At each end of a gantry's travel, a rubber-like buffer must stand ready for the carriage's hydraulic damper. This part carries the buffer on the beam's 20 mm steel end plate, whose face is the datum. With the carriage at its last working position, the damper's button stands 170 mm from that face, and 10 mm must stay free in front of the buffer. The buffer is 125 mm in diameter and 50 mm thick. One central M12 screw holds it and reaches 25 mm beyond its back. A runaway brings 2.7 kJ, which the damper takes over 150 mm, in line with the buffer's axis. Two per machine make 24 a year.

The length follows from the gap: 170 - 10 - 50 = 110 mm. The mean force is 2.7 kJ/0.15 m = 18 kN, straight along the axis, so a short solid column is the simplest answer.

I saw it from 80 mm round S235 bar and weld it to the end plate. Stress is 18,000/5,027 mm² = 3.6 MPa, so the diameter is not there for strength. It gives the 125 mm buffer a broad seat and offers a 250 mm weld seam around the foot. A tube would be lighter, but would need a welded lid to hold the screw.

The free end has a central M12 hole 35 mm deep, which leaves 10 mm beyond the screw's end. Saw cut, one tapped hole and paint with the thread masked are all the work it needs.

CAD program (build123d, mm):

```python
"""Buffer post."""

from build123d import *

BUFFER_POST = (80, 110)


def holes(points, d, depth, plane=Plane.XY):
    """Holes that start on the plane and go along its normal."""
    with Locations(plane), Locations(*points):
        Cylinder(d / 2, depth, align=(Align.CENTER, Align.CENTER, Align.MIN), mode=Mode.SUBTRACT)


def boss(d, z0, z1, point=(0, 0), plane=Plane.XY, mode=Mode.ADD):
    with Locations(plane), Locations((*point, (z0 + z1) / 2)):
        Cylinder(d / 2, abs(z1 - z0), mode=mode)


with BuildPart() as part:
    boss(BUFFER_POST[0], 0, BUFFER_POST[1])
    holes([(0, 0)], 12, 35, Plane.XY.offset(BUFFER_POST[1] - 35))

result = part.part
```
